At the left end of a robot's hammer bar, this part ties the bar's carrier tube to the bearing of the shaft that lifts the hammers. With the tube's axis as datum, y toward the wall and z up, the 10 mm tube ends here, and an anchor on its inner side offers an M3 thread at (8.1, 8.1); the shaft's axis is at (-17, 36), where a bearing housing comes from outside with a spigot 15.96 mm across and 2.5 mm long, and a 4.5 mm flange for two M3 x 8 screws 14.5 mm above and below that axis. It works outdoors in dry weather and may take a 50 N knock; 30 are made a year.

What matters is the distance between tube and shaft, so both holes belong in one flat plate. I cut it by laser from 4 mm 6061 and finish the holes in a drill jig. The tube's hole is 10.1 mm, and the housing's spigot centres in a 16 mm hole, so the screws don't have to locate it.

Four millimetres is enough for the 2.5 mm spigot, and for the 3.5 mm that the M3 x 8 screws reach past the flange. Their threads are therefore tapped in the plate, with no nuts on the inside. A 3.4 mm hole takes the anchor's screw.

The outline is a plain rectangle, 47 x 68 mm with 4 mm corners. It backs the whole housing flange and leaves at least 4 mm of metal round each hole. A 0.3 mm chamfer on the inner face helps the plate onto the tube. It is anodised for outdoor use.

CAD program (build123d, mm):

```python
"""End plate. From the tube's axis, x points toward the wall and y up; z runs along the tube, from the outer face (z = 0) inward."""

import math
from build123d import *

CLEAR = {2.5: 2.9, 3: 3.4, 4: 4.5, 5: 5.5, 6: 6.6}
SLIP = 0.1  # a drilled hole over the tube or bar that slides into it
LEAD_IN = 0.3
STRIKER = (-17, 36)
PLATE_T = 4
PLATE_FRONT = -33
PLATE_BACK = 14
PLATE_LOW = -11
PLATE_TOP = 57
PLATE_CORNER = 4
PLATE_HOLE = 16
TUBE_D = 10
HOUSING_SCREW = 14.5
ANCHOR_EAR = 11.5
ANCHOR_ON_PLATE = 45
X, Y, Z = Vector(1, 0, 0), Vector(0, 1, 0), Vector(0, 0, 1)
SIDES = (-1, 1)
UP = (Align.CENTER, Align.CENTER, Align.MIN)


def polar(radius, degrees):
    return Vector(radius * math.cos(math.radians(degrees)), radius * math.sin(math.radians(degrees)))


def at(frame, point, z=Z, x=None, y=None):
    """A place in a frame: its origin, its z axis, and its x or y axis."""
    across = x if x is not None else y.cross(z) if y is not None else (Y if abs(z.X) > 0.9 else X - z * z.X)
    return frame * Location(Plane(point, across, z))


def bore(point, way, d, depth, cone=False):
    """Cuts a hole from a point along a way; a blind drilled one ends in the drill's point."""
    with Locations(at(Location(), point, way)):
        Cylinder(d / 2, depth, align=UP, mode=Mode.SUBTRACT)
    if cone:
        with Locations(at(Location(), Vector(point) + way * depth, way)):
            Cone(d / 2, 0, 0.3 * d, align=UP, mode=Mode.SUBTRACT)


def countersink(point, way, d, width):
    """A 90 degree lead-in at the mouth of a hole."""
    with Locations(at(Location(), point, way)):
        Cone(d / 2 + width, 0, d / 2 + width, align=UP, mode=Mode.SUBTRACT)


PLATE_ANCHOR_HOLE = polar(ANCHOR_EAR, ANCHOR_ON_PLATE)
PLATE_THREADS = [(STRIKER[0], STRIKER[1] + s * HOUSING_SCREW) for s in SIDES]


def end_outline():
    with BuildSketch(mode=Mode.PRIVATE) as outline:
        with Locations((PLATE_FRONT, PLATE_LOW)):
            RectangleRounded(PLATE_BACK - PLATE_FRONT, PLATE_TOP - PLATE_LOW, PLATE_CORNER, align=(Align.MIN, Align.MIN))
    return outline.sketch


outline = end_outline()
pilot = PLATE_HOLE
threads = PLATE_THREADS

with BuildPart() as plate:
    extrude(outline, amount=PLATE_T, dir=Z)
    for (x, y), d in (((0, 0), TUBE_D + SLIP), (STRIKER, pilot)):
        bore((x, y, 0), Z, d, PLATE_T)
        countersink((x, y, PLATE_T), -Z, d, LEAD_IN)
    with Locations(PLATE_ANCHOR_HOLE):
        Hole(CLEAR[3] / 2)
    with Locations(*threads):
        Hole(1.5)

result = plate.part
```
